- Shelf under two cross bars of a washing drone; carries small units, 190 g in all, and a light spray housing. Wet; 300 a year.
- Datum: aircraft centre, x right, y back, mm.
- Front bar, M4: (±54,-85) (-24,-85) (-38,-85) (18.2,-85) (0,-97), the last in a round boss Ø42. Spray head bearer, M4: (18.2,-85) through the bar, and (18.2,-70); it takes half of the jet's 110 N recoil, 33 mm below the shelf.
- Rear bar, M4: (±54,35). Valve, M4, position varies slightly: (-41.5,35) (-23.5,35).
- Units, M3: pump (-43,±8); receiver (0,60) (0,76), reaching back to y 86; beacon (34,-22) (34,-6).
- Spray housing, 2.9 mm tapping screws from above: (44,-39) (-16,-38) (44,-69).
- Hose elbows with M6×0.75 studs, to screw in: (±54,-68).
- A Ø10 check valve passes at (-32.5,-70).
- Posts stand at x ±93; a filler cap, Ø32, at (22,108).

Heavy things hang on the bars and only clamp through this shelf, except that the spray head bearer's rear screw grips the sheet alone, 7 mm behind the front bar. Half the recoil, 55 N at 33 mm, puts 121 N there over the 15 mm between the bearer's screws. That bends the sheet by 0.85 N m, or 58 MPa over a width of 22 mm, against a yield of 240 MPa. What the shelf carries besides is 190 g of small units and a light housing. So 2 mm of 6061-T6 is enough, even where it reaches 53 mm behind the rear bar's screws to hold the receiver.

It is flat and full of holes, which suits laser cutting. The plate is 128 mm wide and runs from y -93 to 88, clear of the posts and of the filler cap. At the front, a 42 mm disc follows the bar's boss, so the screw there clamps over the full face.

The valve's holes are 5 mm instead of 4.5 mm to take up its scatter. The check valve gets an 11 mm opening. The elbows' threads are tapped in the sheet; 2 mm holds fewer than three turns, which positions an elbow but needs a nut to secure it. Two openings of 24 × 28 mm flank the receiver. The finish is anodised.

The model, in build123d:

```python
"""Payload shelf."""

from build123d import *

CLEAR = {3: 3.4, 4: 4.5, 5: 5.5}
PLATE = 2
FRONT_Y = -85
REAR_Y = 35
SHELF_HALF, SHELF_FRONT, SHELF_BACK = 64, -93, 88
STAY_X = 54
CROWN_Y, CROWN_D = -97, 42
FEED_X = -32.5
JOURNAL_X = 14.2
JOURNAL_L = 8
MANIFOLD_SCREWS = (-24, -38)
BEARER_SCREWS = (0, 15)
HOUSING_SCREWS = [(44, 46), (-16, 47), (44, 16)]
VALVE_SCREWS, VALVE_HOLE = (FEED_X - 9, FEED_X + 9), 5  # the wide holes take up the valve's scatter
CHECK_PORT_Y = 15
CHECK_Y = FRONT_Y + CHECK_PORT_Y
ELBOW_Y = -68
PUMP_X = -43
RECEIVER_AT = (0, 68)
BEACON_AT = (34, -14)
UNIT_SCREW = 8


def both(points):
    """The points and their mirror images across the middle plane."""
    return [(side * x, *rest) for x, *rest in points for side in (1, -1)]


def unit_screws(middle):
    return [(middle[0], middle[1] + y) for y in (-UNIT_SCREW, UNIT_SCREW)]


def holes(d, points):
    with Locations(*points):
        Circle(d / 2, mode=Mode.SUBTRACT)


FRONT_BAR_SCREWS = [(x, 0) for x in (STAY_X, -STAY_X, *MANIFOLD_SCREWS, JOURNAL_X + JOURNAL_L / 2)] + [(0, CROWN_Y - FRONT_Y)]
SHELF_SCREWS = unit_screws((PUMP_X, 0)) + unit_screws(RECEIVER_AT) + unit_screws(BEACON_AT)

with BuildPart() as shelf:
    with BuildSketch():
        with Locations((0, (SHELF_FRONT + SHELF_BACK) / 2)):
            RectangleRounded(2 * SHELF_HALF, SHELF_BACK - SHELF_FRONT, 5)
        with Locations((0, CROWN_Y)):
            Circle(CROWN_D / 2)
        holes(CLEAR[4], [(x, y + FRONT_Y) for x, y in FRONT_BAR_SCREWS + [(JOURNAL_X + JOURNAL_L / 2, BEARER_SCREWS[1])]] + both([(STAY_X, REAR_Y)]))
        holes(VALVE_HOLE, [(x, REAR_Y) for x in VALVE_SCREWS])
        holes(CLEAR[3], SHELF_SCREWS + [(x, y + FRONT_Y) for x, y in HOUSING_SCREWS])
        holes(6, both([(STAY_X, ELBOW_Y)]))
        holes(11, [(FEED_X, CHECK_Y)])
        with Locations(*both([(44, 66)])):
            RectangleRounded(24, 28, 6, mode=Mode.SUBTRACT)
    extrude(amount=PLATE)

result = shelf.part
```
